In a spring-applied holding brake, this piece is pushed onto a 57 mm friction disc by six springs of 37 N and pulled back 0.12 mm by an electromagnet 73 mm outside and 32.5 mm inside, with a coil groove from 44.5 to 57.5 mm. It must not turn, though half of the brake's 3.15 N·m acts on it; three fixed 7 mm spacers stand on a 65 mm circle at 90°, 210° and 330°, and three screws with 5.5 mm heads have to pass through at 30°, 150° and 270°. The springs press on the same circle, from 0° every 60°, and 3,000 brakes a year are built.

The magnet needs a flat iron path from its inner pole to its outer one. Over the coil's inner edge a 4.8 mm thick plate offers π × 44.5 × 4.8 = 671 mm², close to the inner pole's 726 mm², so little pull is lost. S235 is magnetically soft, cheap and easy to laser cut.

With a stroke of 0.12 mm, flatness counts. Both faces are ground, and the thickness is held because it is part of the gap.

Three slots, 7.1 mm wide and open at the rim, slide on the spacers. They bear on their sides only, so small errors in radius cannot jam the plate. Each takes about 1.6 N·m / 32.5 mm / 3 = 16 N. They are milled while the plate is screwed down by its three 6 mm holes, which later let the screw heads pass.

The model, in CadQuery:

```python
"""Armature. The three screws that hold the magnet pass through it, so that the brake goes in and comes out whole."""

import cadquery as cq

BRAKE_D = 73
BRAKE_BORE = 32.5
BRAKE_PCD = 65
POCKET_D = 6
ARMATURE_T = 4.8
SPACER_D = 7
BRAKE_PLAY = 0.1
MOUNT_ANGLES = range(30, 360, 120)
SPACER_ANGLES = range(90, 360, 120)

SPACER_SLOT = SPACER_D + BRAKE_PLAY
SPACER_SLOT_R = BRAKE_PCD / 2 - 0.3  # the slots run on past the spacers, which bear on their sides only

spacer_slots = (
    cq.Workplane("XY")
    .polarArray(SPACER_SLOT_R + SPACER_SLOT / 2, SPACER_ANGLES[0], 360, len(SPACER_ANGLES))
    .slot2D(2 * SPACER_SLOT, SPACER_SLOT)
    .extrude(ARMATURE_T)
)

armature = (
    cq.Workplane("XY")
    .circle(BRAKE_D / 2)
    .circle(BRAKE_BORE / 2)
    .polarArray(BRAKE_PCD / 2, MOUNT_ANGLES[0], 360, len(MOUNT_ANGLES))
    .circle(POCKET_D / 2)
    .extrude(ARMATURE_T)
    .cut(spacer_slots)
)

result = armature
```
